We need the sheet for a servo motor's stator: 12 teeth with one coil each, stack 120 mm long, field at 133 Hz.

The rotor is 123 mm across, with a running gap of 0.7 mm. The stack is shrunk into an aluminium housing, bored 208 mm H7 and heated to 180 °C, and must still be tight at 120 °C. As it goes in, a 5.5 mm screw point at 270°, reaching to 101.3 mm from the axis, sets its angle. Moulded insulators on both ends locate by 3.8 mm pegs, 97 mm out at 0° and 180°; their spacing scatters with shrinkage. Coils are wound in place by a 3 mm needle. A tooth stands at 0°.

At 400 motors a year this comes to some 134,000 sheets.

At 133 Hz iron loss heats the motor, so the sheet is thin: 0.35 mm M270-35A. The 336 sheets make 117.6 mm, and bonding varnish fills the rest. The quantity pays for a progressive die.

The outside is 208.35 mm, held to ±0.065. The loosest pair is then 0.24 mm tight, about what aluminium gains on steel by 120 °C. The bore is 123 + 2 x 0.7 = 124.4 mm.

Teeth are 17 mm wide with parallel sides. The ring behind the slots is 11 mm at its thinnest, more than the half tooth width whose flux it carries. Slot mouths of 5 mm pass the needle.

The 5.7 mm slot for the screw point and both peg holes lie behind teeth, where the ring is deepest. One peg hole is round, 4 mm; the other is a radial slot, 4 x 5 mm, which takes up the insulators' scatter.

The model, in FreeCAD:

```python
"""Stator lamination."""

import math
import FreeCAD as App
import Part
from FreeCAD import Vector


def polar(radius, angle):
    return radius * math.cos(math.radians(angle)), radius * math.sin(math.radians(angle))


def circle_of(diameter, count, first=45):
    return [polar(diameter / 2, first + 360 * k / count) for k in range(count)]


SHRINK = 0.35
STATOR_D = 208
SLOTS = 12
STATOR_SHEET_T = 0.35
CORE_D = 114
MAGNET_T = 4
BAND_T = 0.5
AIR_GAP = 0.7
STATOR_BORE = CORE_D + 2 * (MAGNET_T + BAND_T + AIR_GAP)
TOOTH_W, TOOTH_FROM, SLOT_FLOOR, SLOT_MOUTH, SLOT_NECK, SLOT_R = 17, 65.5, 90, 5, 64, 0.8
KEY_SCREW, KEY_SLOT_ANGLE, KEY_SLOT_DEPTH, KEY_SLOT_R = (8, 12, 5.5, 4), 270, 4, 0.5  # ISO 4028: thread, length, dog point and its length; the slot lies behind a tooth
KEY_SLOT_W = KEY_SCREW[2] + 0.2
PEGS = circle_of(194, 2, 0)
PEG_HOLE_D = 4
PEG_TRAVEL = 1  # the second hole is a radial slot, which takes up the scatter of the mouldings' shrinkage
ORIGIN, Z_AXIS = Vector(0, 0, 0), Vector(0, 0, 1)


def beside_tooth(u, v):
    """A point of the slot on +x, given along and across the tooth on its +y side."""
    (x, y), (dx, dy) = polar(u, 180 / SLOTS), polar(v, 180 / SLOTS - 90)
    return x + dx, y + dy


def slot_corners():
    """(x, y, radius) round the slot on +x."""
    half = [(STATOR_BORE / 2 - 2, SLOT_MOUTH / 2, 0), (SLOT_NECK, SLOT_MOUTH / 2, 0), (*beside_tooth(TOOTH_FROM, TOOTH_W / 2), 0), (*beside_tooth(SLOT_FLOOR, TOOTH_W / 2), SLOT_R)]
    return [*half, (SLOT_FLOOR / math.cos(math.pi / SLOTS), 0, 0), *[(x, -y, r) for x, y, r in half[::-1]]]


def slotted_ring(outside_d):
    """The stator's sheet, with a tooth on +x."""
    points = [Vector(x, y, 0) for x, y, r in slot_corners()[::-1]]
    slot = Part.Face(Part.makePolygon(points + points[:1])).extrude(Vector(0, 0, STATOR_SHEET_T))
    rounded = [Vector(x, y, STATOR_SHEET_T / 2) for x, y, r in slot_corners() if r]
    slot = slot.makeFillet(SLOT_R, [e for e in slot.Edges if any(e.CenterOfMass.distanceToPoint(p) < 0.01 for p in rounded)])
    # the cylinders' seams lie in the key slot and in a winding slot
    disc = Part.makeCylinder(outside_d / 2, STATOR_SHEET_T).rotated(ORIGIN, Z_AXIS, KEY_SLOT_ANGLE)
    bore = Part.makeCylinder(STATOR_BORE / 2, STATOR_SHEET_T).rotated(ORIGIN, Z_AXIS, 180 / SLOTS)
    slots = [slot.rotated(ORIGIN, Z_AXIS, (180 + 360 * k) / SLOTS) for k in range(SLOTS)]
    return disc.cut(bore).cut(slots)


key_slot = Part.makeBox(2 * KEY_SLOT_DEPTH, KEY_SLOT_W, STATOR_SHEET_T, Vector(STATOR_D / 2 - KEY_SLOT_DEPTH, -KEY_SLOT_W / 2, 0))
key_slot = key_slot.makeFillet(KEY_SLOT_R, [e for e in key_slot.Edges if e.BoundBox.ZLength > STATOR_SHEET_T / 2])
key_slot = key_slot.rotated(ORIGIN, Z_AXIS, KEY_SLOT_ANGLE)

peg_hole = Part.makeCylinder(PEG_HOLE_D / 2, STATOR_SHEET_T, Vector(*PEGS[0], 0))

peg = Vector(*PEGS[1], 0)
a, r = PEG_TRAVEL / 2, PEG_HOLE_D / 2
peg_slot = Part.Wire([
    Part.LineSegment(peg + Vector(-a, -r, 0), peg + Vector(a, -r, 0)).toShape(),
    Part.Arc(peg + Vector(a, -r, 0), peg + Vector(a + r, 0, 0), peg + Vector(a, r, 0)).toShape(),
    Part.LineSegment(peg + Vector(a, r, 0), peg + Vector(-a, r, 0)).toShape(),
    Part.Arc(peg + Vector(-a, r, 0), peg + Vector(-a - r, 0, 0), peg + Vector(-a, -r, 0)).toShape(),
])
peg_slot = Part.Face(peg_slot).extrude(Vector(0, 0, STATOR_SHEET_T))

result = slotted_ring(STATOR_D + SHRINK).cut([key_slot, peg_hole, peg_slot]).removeSplitter()
Part.show(result)
```
